- Covers one side of a robot's forearm. Each arm has two: one over a small belt drive, one over a cable loop. That makes 800 a year.
- Datum: wrist axis on the forearm's flat side; x forward (mm).
- M2.5 threads, 5.5 deep, at x −130 and 23.9 on the middle line, x −79 (±29) and x −10.2 (±22.3).
- The flat side is about 160 long and 67 wide, and narrows to a round end of 25 mm radius about x 1.5.
- Round the wrist axis a ring 40 mm across stands 3 mm proud, under a cap that is notched beside the screws, and a pulley's shaft reaches 19.7.
- Between x −105 and −48, pulley and cables reach 20.4.
- The arm works in tight cells, so keep the front slim.
- Indoors; keeps fingers out.

I mould it in ABS with an outline that is symmetrical about the middle line, so the same piece fits left and right and one tool makes all 800.

The height follows what lies beneath. Round the wrist axis it is 22.5 mm outside, and the ceiling clears the pulley's shaft by 0.7 mm. Carried on to the rear, that ceiling would touch the cables, so there the cover rises to 26.5 mm. Ramps join the levels, and at the back the cover slopes down towards the forearm.

Walls are 2 mm, but less on the slopes, where the ceiling is the outside lowered by 2.1 mm: square to the surface that leaves 1.65 mm at the back and 1.3 mm at the front. Round the screw pockets they are 1.6 mm. ABS still fills all of these. The sides lean in by 0.5 mm over 20.5 mm, about 1.4°, so the piece leaves the mould without slides. The screw pockets are open at the top and widen upwards for the same reason. They open sideways too, because under 0.6 mm of wall, or none, would be left there. Their seats are 7.5 mm up, and an M2.5x12 has 4.5 mm in the thread.

The foremost boss would meet the 40 mm ring, so the inside is cut back round it, 3.5 mm high.

The model, in build123d:

```python
"""Wrist cover. x runs forward from the elbow axis, so the brief's datum is at x = 255; z = 0 is the forearm's flat side, and z points outward."""

import functools
import math
from types import SimpleNamespace as Sizes
from build123d import *

FOREARM = 255  # elbow axis to the wrist axis
DRAFT = math.tan(math.radians(1.2))
CLEAR = {2: 2.4, 2.5: 2.9, 3: 3.4, 4: 4.5, 5: 5.5, 6: 6.6, 8: 9}
WRIST_SEAT = 7.5
WRIST_COVER_H, WRIST_COVER_HUMP = 22.5, 26.5


def ring(count, pcd, start=0):
    return [(pcd / 2 * math.cos(math.radians(start + 360 * k / count)), pcd / 2 * math.sin(math.radians(start + 360 * k / count))) for k in range(count)]


def polar(r, degrees, x=0, y=0):
    return x + r * math.cos(math.radians(degrees)), y + r * math.sin(math.radians(degrees))


GEAR = {
    1: Sizes(size=20, ratio=100, rated=40, peak=82, od=95, flange=8, pcd=84, count=12, body=74, depth=25.5, length=22, proud=4, tail=31.5, bore=21, shaft=26,
             out_d=62, out_m=5, out_holes=ring(8, 46), dowel=polar(23, 22.5), out_deep=8.5, in_d=34, in_holes=ring(6, 27.5), grams=(938, 276, 120)),
    2: Sizes(size=20, ratio=100, rated=40, peak=82, od=70, length=41, cup=50.8, pilot=52, spigot=2, mouth=3, race=10, teeth=8, m=3, holes=ring(12, 62, 15), deep=8,
             out_d=56, out_m=6, out_holes=ring(8, 34), out_deep=9, shaft=10, face=49, o_ring=54, grams=(520, 240, 90)),
    3: Sizes(size=17, ratio=100, rated=16, peak=37, od=60, length=27, cup=43.2, pilot=44, spigot=2, mouth=3, race=9, teeth=7, m=3, holes=ring(12, 54, 15), deep=7.5,
             out_d=48, out_m=5, out_holes=ring(8, 27), out_deep=7.5, shaft=10, face=49, o_ring=46, grams=(260, 150, 60)),
    4: Sizes(size=17, ratio=80, rated=15, peak=29, od=66, length=20, cup=43.2, pilot=48, spigot=12, mouth=0.5, race=8, teeth=6, m=3, holes=ring(8, 57, 22.5), deep=7.5,
             out_d=54, out_m=3, out_holes=ring(8, 42, 22.5), out_deep=6.5, shaft=25, bore=19.5, tail=28, tail_d=23, grams=(290, 115, 95)),
    5: Sizes(size=11, ratio=100, rated=5, peak=11, od=40, length=17.2, cup=27.9, way=29.5, mouth=-5, m=2.5, holes=ring(6, 35, 30), boss=(17.5, 2.35, 7),
             out_m=2, out_holes=ring(6, 12.5), hub=(12.5, 3.6), shaft=5, face=38, grams=(25, 10, 15)),
    6: Sizes(size=11, ratio=50, rated=3.5, peak=8.3, od=42, length=26.5, cup=27.9, mouth=0.2, race=6.5, teeth=4.5, m=2.5, holes=ring(4, 37.4, 27), nose=25.5,
             out_d=29, out_m=2.5, out_holes=[polar(11.5, a) for a in (120, 150, 210, 240, 300, 330)], out_deep=4.5, shaft=5, grams=(135, 36, 15)),
}


def up(z, x=0, y=0):
    return Location((x, y, z))


def on(place, points):
    return [place * Pos(x, y) for x, y in points]


def mirrored(half):
    """A whole outline from its lower half, given from left to right."""
    return half + [(x, -y, r) for x, y, r in half[::-1] if y]


FORE_FLANK = [(192, 26.5, 60), (235, -75.5, -50), (FOREARM + 1.5, 0, 25)]
WRIST_COVER = mirrored([(145, -6, 23.5), *FORE_FLANK])
WRIST_COVER_SCREWS = [(125, 0, 180), (176, -29, -90), (244.8, -22.3, -90), (278.9, 0, 0), (244.8, 22.3, 90), (176, 29, 90)]


def outline(circles, inset=0, place=Location()):
    """The face inside circles joined by tangents, taken anticlockwise and shrunk by inset."""
    rounds = [(Vector(x, y), r - inset) for x, y, r in circles]
    if len(rounds) == 1:
        return Face(Wire([Edge.make_circle(rounds[0][1]).moved(place * Location(rounds[0][0]))]))
    pairs = list(zip(rounds, rounds[1:] + rounds[:1]))
    ways = [math.atan2((b - a).Y, (b - a).X) - math.acos((ra - rb) / (b - a).length) for (a, ra), (b, rb) in pairs]
    edges = []
    for k, ((a, ra), (b, rb)) in enumerate(pairs):
        sweep = (ways[k] - ways[k - 1]) % math.tau if ra > 0 else -((ways[k - 1] - ways[k]) % math.tau)
        rim = [Vector(math.cos(t), math.sin(t)) for t in (ways[k] - sweep, ways[k] - sweep / 2, ways[k])]
        edges += [Edge.make_three_point_arc(*[a + way * ra for way in rim]), Edge.make_line(a + rim[2] * ra, b + rim[2] * rb)]
    return Face(Wire(edges).moved(place))


def section(points, edge=0):
    """Half a section through a round piece, (radius, z) anticlockwise, its outer corners chamfered by edge."""
    out = []
    for before, here, after in zip(points[-1:] + points, points, points[1:] + points[:1]):
        a, b = Vector(here) - Vector(before), Vector(after) - Vector(here)
        size = min(edge, 0.4 * a.length, 0.4 * b.length)
        square = a.normalized().cross(b.normalized()).Z > 0.99
        out += [Vector(here) - a.normalized() * size, Vector(here) + b.normalized() * size] if size and square and here[0] else [Vector(here)]
    return Face(Wire.make_polygon([(p.X, 0, p.Y) for p in out]))


def cutter(places, steps):
    """Takes a round shape away at each place: (diameter, depth) from the mouth inward."""
    tool = Solid.revolve(section([(0, -steps[0][1]), *[(d / 2, -depth) for d, depth in steps], *([(0, -steps[-1][1])] if steps[-1][0] else [])]), 360, Axis.Z)
    with Locations(*places):
        add(tool, mode=Mode.SUBTRACT)


def spots(screws):
    return [(x, y) for x, y, _ in screws]


def creases(part):
    """The edges above a moulding's rim where two faces meet at an angle."""
    normals = {}
    for face in part.faces():
        for edge in face.edges():
            normals.setdefault(edge, []).append(face.normal_at(edge @ 0.5))
    return [edge for edge, ways in normals.items() if edge.center().Z > 0.01 and ways[0].get_angle(ways[-1]) > 5]


def moulding(levels, wall, edge, screws, seat, m, trim=None, notch=True, foot=0, ceiling=None, ramped=False):
    """Outside and inside of a moulded cover. levels: (height, outline, inset) at the rim, the bevel and the face; ceiling: the face's outline
    for the inside, if it differs; ramped: the trim slopes across the bevel. Inside, the walls meet in a radius of half their thickness."""
    (_, rim, _), (knee, middle, lean), (top, face, bevel) = levels
    pockets = [[(x, y, m + 0.3), *([(*polar(14, way, x, y), m + 0.3)] if notch else [])] for x, y, way in screws]
    flare = 0.035 * (top + 1)
    with BuildPart() as outside:
        loft([outline(circles, inset, up(z)) for z, circles, inset in levels], ruled=True)
        fillet([e for e in outside.edges() if e.center().Z > knee - 0.01 and e.bounding_box().size.Z < 0.01], edge)
        if trim:
            add(trim(0), mode=Mode.SUBTRACT)
        for pocket in pockets:
            loft([outline(pocket, 0, up(seat)), outline(pocket, -flare, up(seat + top + 1))], ruled=True, mode=Mode.SUBTRACT)
        cutter(on(up(seat), spots(screws)), [(CLEAR[m] + 0.2, 0), (CLEAR[m], seat - foot)])
    with BuildPart() as inside:
        loft([outline(rim, wall, up(0)), outline(middle, lean + wall, up(knee - 0.35 * wall)), outline(ceiling or face, bevel + 0.45 * wall, up(top - wall))], ruled=True)
        if ramped:
            fillet(creases(inside.part), wall / 2)
        if trim:
            add(trim(wall), mode=Mode.SUBTRACT)
        fillet(creases(inside.part), wall / 2)
        for pocket in pockets:
            loft([outline(pocket, -1.3, up(foot)), outline(pocket, -1.3 - flare, up(foot + top + 1))], ruled=True, mode=Mode.SUBTRACT)
    return outside.part, inside.part


@functools.cache
def wrist_cover_form():
    def ramps(wall):
        crest = [(115, 4), (144, WRIST_COVER_HUMP + 0.3), (144, 30), (207, 30), (207, WRIST_COVER_HUMP + 0.3), (218, WRIST_COVER_H), (273, WRIST_COVER_H), (285, 7), (285, 40), (115, 40)]
        side = Face(Wire.make_polygon([(x, -50, z - wall * 1.05) for x, z in crest]))
        nose = [v for v in side.vertices() if abs(v.Z + wall * 1.05 - WRIST_COVER_H) < 0.01]  # both ends of the low step, round on the inside
        return Solid.extrude(side.fillet_2d(2 * wall, nose) if wall else side, (0, 100, 0))

    levels = [(0, WRIST_COVER, 0), (WRIST_COVER_H - 2, WRIST_COVER, 0.5), (WRIST_COVER_HUMP, WRIST_COVER, 3.5)]
    outside, hollow = moulding(levels, 2, 1.5, WRIST_COVER_SCREWS, WRIST_SEAT, 2.5, ramps, ramped=True)
    with BuildPart() as inside:
        add(hollow)
        loft([outline([(FOREARM, 0, GEAR[5].od / 2 + 0.3)], z * DRAFT, up(z)) for z in (0, 3.5)])  # room for the 40 mm ring round the wrist axis
    return outside, inside.part


form = wrist_cover_form()

with BuildPart() as shell:
    add(form[0])
    add(form[1], mode=Mode.SUBTRACT)

result = shell.part
```
